Design the carrier that guides a slide-in battery pack under the deck of a small flying toy and holds the socket it plugs into. Every gram counts.

Datum: midline x, y aft, z up.
- Pack: 27.1 wide, 10.3 high, centred at z = 2, entering from aft. Its snout, 17 wide, has its tip at y = 15.5 and its shoulders at y = 20.7. Each side of the snout has a groove 0.6 deep at y = 18.1.
- Socket: 8 x 7 x 4, from y = 8.25 to 15.25, with a groove 0.9 wide and 0.5 deep in each side, 2.2 from its back.
- Support: a circuit board's underside at z = 15.5, with holes at (±16.2, 10.7) under deck bosses; two more bosses, 2.9 in diameter, end at (±16.2, 50.3, 7.5). All have 1.12 pilot holes.
- A wire link, which moves fore and aft with its inboard side at x = 14.85, within z = -6 to 10 and y = 22 to 46, must not slip inboard.

The pack should click home and let go at about 15 N, of which the plug takes 8 and a rubber seal round the pack, aft of the carrier, a part. 50,000 a year.

The pack's push and pull has to get from the socket to the four bosses with little plastic. I mould the tray in PP, which suits springy arms, with a floor of 0.7 mm and side walls of 0.75 mm at the top, which draft thickens to as much as 1 mm at the root.

The front wall is thicker, at 1.2 mm. It carries the socket's pocket and the detent, and a web ties each end to a fore screw tower. Four towers take 1.4 mm screws, and the aft pair have cups that centre the bosses.

The detent is two arms 1.2 mm thick and about 10 mm long, free of the floor. Each bends 0.5 mm as the snout passes: 1.5 x 1.2 x 0.5 / 10² = 0.9% strain. The barb leads in at 30° and holds by a 60° flank.

Lips over the pack and barbs over the socket have openings in the floor beneath them, so the mould needs no slides. The left side wall runs up to at least z = 6.5 beside the link, and stands 0.2 to 0.3 mm from it. At its full width the floor would reach x = 14.85 and leave the moving link no clearance, so its left edge is cut back by 0.2 mm, to x = 14.65, from y = 21 to 47.

The part in CadQuery (millimetres):

```python
"""Tray."""

from math import radians, sin, tan
import cadquery as cq

TRAY_WALL, PACK_WALL = 0.7, 0.75
DRAFT = 0.6
SLOPE = tan(radians(DRAFT))
SIDES = (1, -1)
TILT = 29  # the swing, in degrees, of the crank at the link's aft end
PIVOT_Y = 43
CRANK_R = 9
CRANK_AFT = CRANK_R * sin(radians(TILT / 2))
BOARD_Y = 21
BOARD_Z = 15.5
BOARD_HOLES = [(6, 10.3), (-6, 10.3), (16.2, -10.3), (-16.2, -10.3)]
CELL_W = 25
CELL_T = 8
CELL_SWELL = 0.8
PACK_Y = 15.5
PACK_Z = 2
SNOUT_W, SNOUT_L = 17, 5.2
PACK_W = CELL_W + 0.6 + 2 * PACK_WALL
PACK_H = CELL_T + CELL_SWELL + 2 * PACK_WALL
DETENT_Y, DETENT_DEPTH, DETENT_T = 2.6, 0.6, 1.2  # a groove in each side of the snout; arms, plug and seal together let go at about 15 N
SUPPLY_SIZE = (8, 7, 4)
SUPPLY_GROOVE, SUPPLY_BARB = (2.2, 0.9, 0.5), (4.4, 6.4, 0.4)  # from the socket's back: its groove (y, width, depth), the tray's barb (y, y, reach)
SCREW_D = 1.4
FORE_TOWERS = [(x, BOARD_Y + y, BOARD_Z) for x, y in BOARD_HOLES[2:]]
AFT_TOWERS = [(side * 16.2, 50.3, 7.5) for side in SIDES]  # z: where tower and boss meet
TOWER_BORE, BOSS_D = 3.2, 2.9
BAY_X, BAY_FLOOR, BAY_ROOF = PACK_W / 2 + 0.15, PACK_Z - PACK_H / 2 - 0.1, PACK_Z + PACK_H / 2 + 0.15
BAY_FRONT, BAY_STOP, BAY_END = PACK_Y - SUPPLY_SIZE[1] - 0.25, PACK_Y + SNOUT_L - 0.05, 52
BAY_FRONT_T = 1.2  # the front wall takes the push and pull of plug and detent to the fore towers
BAY_LIP = (2.8, 22.5, 27)  # a lip over each side of the pack: its reach, and from y to y
TRAY_WINDOWS = [(2.5, BAY_X - 0.1, 21.8, 33), (2.5, BAY_X - 0.1, 35.5, 48.5), (6, 10.9, BAY_FRONT, 20)]


def across(y):
    """A workplane across the craft at y, with x and z as its axes."""
    return cq.Workplane("XZ", origin=(0, y, 0))


def both_sides(shape):
    return shape.mirror("YZ", union=True)


def turned(points):
    """A solid of revolution about z, from its (r, z) outline."""
    return cq.Workplane("XZ").polyline(points).close().revolve(360, (0, 0, 0), (0, 1, 0))


def rib(x0, x1, y0, y1, tip, root):
    """A rib of this size at its tip, which thickens toward its root by the draft."""
    w, l, grow = abs(x1 - x0), abs(y1 - y0), 2 * abs(root - tip) * SLOPE
    return (
        cq.Workplane("XY", origin=((x0 + x1) / 2, (y0 + y1) / 2, tip))
        .rect(w, l)
        .workplane(offset=root - tip)
        .rect(w + grow, l + grow)
        .loft()
    )


def tower_bore(top):
    r, foot = TOWER_BORE / 2, BAY_FLOOR - 2
    return turned([(0, foot - top), (r + (top - foot) * SLOPE, foot - top), (r, -TRAY_WALL), (0, -TRAY_WALL)])


def under_lips():
    """The room under the lips over the pack and the barbs over the socket, open down through the floor."""
    (reach, y0, y1), (start, end, barb), (w, _, h) = BAY_LIP, SUPPLY_BARB, SUPPLY_SIZE
    lips = rib(BAY_X - reach - 0.3, BAY_X + 0.11, y0 - 0.1, y1 + 0.1, BAY_ROOF, BAY_FLOOR - 2)
    barbs = rib(w / 2 - barb - 0.8, w / 2 + 0.11, BAY_FRONT + start - 0.1, BAY_FRONT + end + 0.1, PACK_Z + h / 2 + 0.03, BAY_FLOOR - 2)
    return both_sides(lips).union(both_sides(barbs))


def detent_arm():
    """It stands free of the floor. Its barb has a lead-in of 30 deg and holds by a flank of 60."""
    x, y, foot = SNOUT_W / 2 + 0.1, PACK_Y + DETENT_Y, BAY_FLOOR - TRAY_WALL
    barb = [(x, y - DETENT_DEPTH * tan(radians(30)) - 0.1), (x - DETENT_DEPTH, y - 0.1), (x - DETENT_DEPTH, y + 0.15), (x + 0.25, y + 1.6)]
    return (
        cq.Workplane("XY", origin=(0, 0, foot))
        .polyline([(x + DETENT_T, BAY_FRONT - 0.3), (x + DETENT_T, y + 1.6), *barb[::-1], (x, BAY_FRONT - 0.3)])
        .close()
        .extrude(PACK_Z + 1 - foot, taper=DRAFT)
    )


t, root, side_x = TRAY_WALL, BAY_FLOOR - TRAY_WALL / 2, (BAY_X + 0.1, BAY_X + 0.15 + TRAY_WALL)
low, high, (reach, *lip_y) = PACK_Z + 1, BAY_ROOF + TRAY_WALL, BAY_LIP

tray = cq.Workplane("XY", origin=(0, BAY_FRONT - BAY_FRONT_T - 0.3, BAY_FLOOR - t)).box(
    2 * side_x[1] + 0.6, BAY_END - BAY_FRONT + BAY_FRONT_T + 0.5, t, centered=(True, False, False)
)
for x0, x1, y0, y1 in TRAY_WINDOWS:
    tray = tray.cut(
        cq.Workplane("XY", origin=(0, 0, BAY_FLOOR - t))
        .pushPoints([(side * (x0 + x1) / 2, (y0 + y1) / 2) for side in SIDES])
        .rect(x1 - x0, y1 - y0)
        .extrude(t)
        .edges("|Z")
        .fillet(1)
    )
# from here to y = 47 the left edge stands back, 0.2 from the moving link
tray = tray.cut(cq.Workplane("XY", origin=(side_x[1] + 0.1, 21, BAY_FLOOR - t)).box(1, 26, t, centered=False))

# the side walls, with their lips; the left one runs high and keeps the link in its holes, which its top edge leads home
lip = (
    across(lip_y[0])
    .polyline([(BAY_X - reach, BAY_ROOF), (BAY_X + 0.3, BAY_ROOF), (BAY_X + 0.3, high), (BAY_X - reach, high)])
    .close()
    .extrude(lip_y[0] - lip_y[1])
)
tray = (
    tray.union(both_sides(rib(*side_x, BAY_FRONT + 2, BAY_END - 1, low - 1.5, root)))
    .union(both_sides(rib(*side_x, BAY_STOP - t, lip_y[1] + 0.5, high, root)))
    .union(rib(*side_x, lip_y[1], PIVOT_Y + CRANK_AFT + 1.5, high - 1.5, root))
    .union(both_sides(lip))
)

# the stops for the pack's shoulders, the front wall with the detent's arms, and the socket's pocket
w, _, h = SUPPLY_SIZE
tray = (
    tray.union(both_sides(rib(SNOUT_W / 2 + 2.5, side_x[0] + 0.3, BAY_STOP - t - 0.1, BAY_STOP - 0.1, high - 2, root)))
    .union(both_sides(rib(2.4, side_x[1], BAY_FRONT - BAY_FRONT_T - 0.1, BAY_FRONT - 0.1, low + 0.5, root)))
    .union(both_sides(rib(*side_x, BAY_FRONT - t, FORE_TOWERS[0][1], low + 0.5, root)))  # a web ties each end of that wall to its tower
    .union(both_sides(detent_arm()))
)
(groove_y, groove_w, depth), (start, end, barb), top = SUPPLY_GROOVE, SUPPLY_BARB, PACK_Z + h / 2
y = BAY_FRONT + groove_y
socket_barb = (
    across(BAY_FRONT + start)
    .polyline([(w / 2 - barb, top), (w / 2 + 0.3, top), (w / 2 + 0.3, top + 1), (w / 2 + 0.1, top + 1), (w / 2 - barb, top + 0.3)])
    .close()
    .extrude(start - end)
)
tray = (
    tray.union(both_sides(rib(w / 2 + 0.1, w / 2 + 0.15 + t, BAY_FRONT - 0.4, BAY_FRONT + end + 0.3, top + 1, root)))
    .union(both_sides(rib(w / 2 - depth + 0.1, w / 2 + 0.5, y - groove_w / 2 + 0.1, y + groove_w / 2 - 0.1, top - 0.5, root)))
    .union(rib(-w / 2 - 0.4, w / 2 + 0.4, y - t / 2 + 0.05, y + t / 2 - 0.05, PACK_Z - h / 2, root))
    .union(both_sides(socket_barb))
    .cut(under_lips())
)

# screw towers; each aft one has a cup that centres the shell's boss
r = TOWER_BORE / 2 + t
for x, y, z in FORE_TOWERS + AFT_TOWERS:
    foot, cup = BAY_FLOOR - t - z, [(r, 0.7), (BOSS_D / 2 + 0.3, 0.7), (BOSS_D / 2 + 0.1, 0)] if z < BOARD_Z else [(r, 0)]
    tray = (
        tray.union(turned([(0, foot), (r - foot * SLOPE, foot), *cup, (0, 0)]).translate((x, y, z)))
        .cut(tower_bore(z).translate((x, y, z)))
        .cut(cq.Workplane("XY", origin=(x, y, z)).cylinder(3, SCREW_D / 2 + 0.1))
    )

result = tray
```
